A camera mast stands behind a robot's stern. It is bolted down at deck height, 380 mm above the floor, and its foot needs holding sideways lower down. That's this part.

Take the stern's flat face and the robot's centre line as datums. The mast is a 60 mm square tube with 3 mm corners. Its axis is 95 mm behind the face and 168 mm to the right of the centre line, and its lower end is 150 mm above the floor. The stern is 5 mm aluminium 5052, flat from 175 mm above the floor, and ends 182 mm from the centre line.

A push of 100 N at the raised camera, 1.7 m up, comes to about 700 N here, from any side. The mast must lift straight out for transport. Its tube is painted, and so is the hull with this part on it. Outdoors, 40 a year.

All the force lies in a horizontal plane, so a flat plate on edge to it is enough, with no gusset. I cut it by laser from 8 mm 5052, the hull's own alloy, and it is welded to the stern just above where the flat begins.

The mast drops through a square hole of 61 mm. That's 1 mm of play on bare metal, and the mast needs it to lift out by hand: four coats of paint of about 0.08 mm take up 0.32 mm, and stock tube can be a few tenths over size as well. A hole of 60.3 mm would jam on the paint alone; in this one the mast rattles a little. At least 11.5 mm of plate is left round the hole. If one such side takes 700 N as a beam 60 mm long, fixed at its ends, it sees about 30 MPa, which suits aluminium softened by welding.

The mast stands partly outboard of the stern's edge, so the plate widens toward the hull on its inner side. It meets the stern over 92 mm, from 90 to 182 mm off the centre line. The free corners have 8 mm radii.

The model, in CadQuery:

```python
"""Mast step. x runs to the rear, with the stern's face at x = 690; y runs to the right from the centre line; z runs up from the plate's underside, 190 mm above the floor."""

import cadquery as cq

HULL_Y = 190
HULL_T = 8
HOLD_Y = HULL_Y - HULL_T
STERN_X = 690
MAST = (785, 168)
MAST_TUBE = 60
MAST_PLAY = 1  # on bare metal: four coats of paint take up 0.32, and stock tube can be a few tenths over size

x, y = MAST
mast_socket = (
    cq.Workplane("XY")
    .center(x, y)
    .rect(MAST_TUBE + MAST_PLAY, MAST_TUBE + MAST_PLAY)
    .extrude(8)
    .edges("|Z")
    .fillet(2)
)

plate = (
    cq.Workplane("XY")
    .polyline([(STERN_X, 90), (x + 42, y - 42), (x + 42, y + 42), (x - 42, y + 42), (STERN_X, HOLD_Y)])
    .close()
    .extrude(8)
    .edges("|Z and (not <X)")
    .fillet(8)
    .cut(mast_socket)
)

result = plate
```
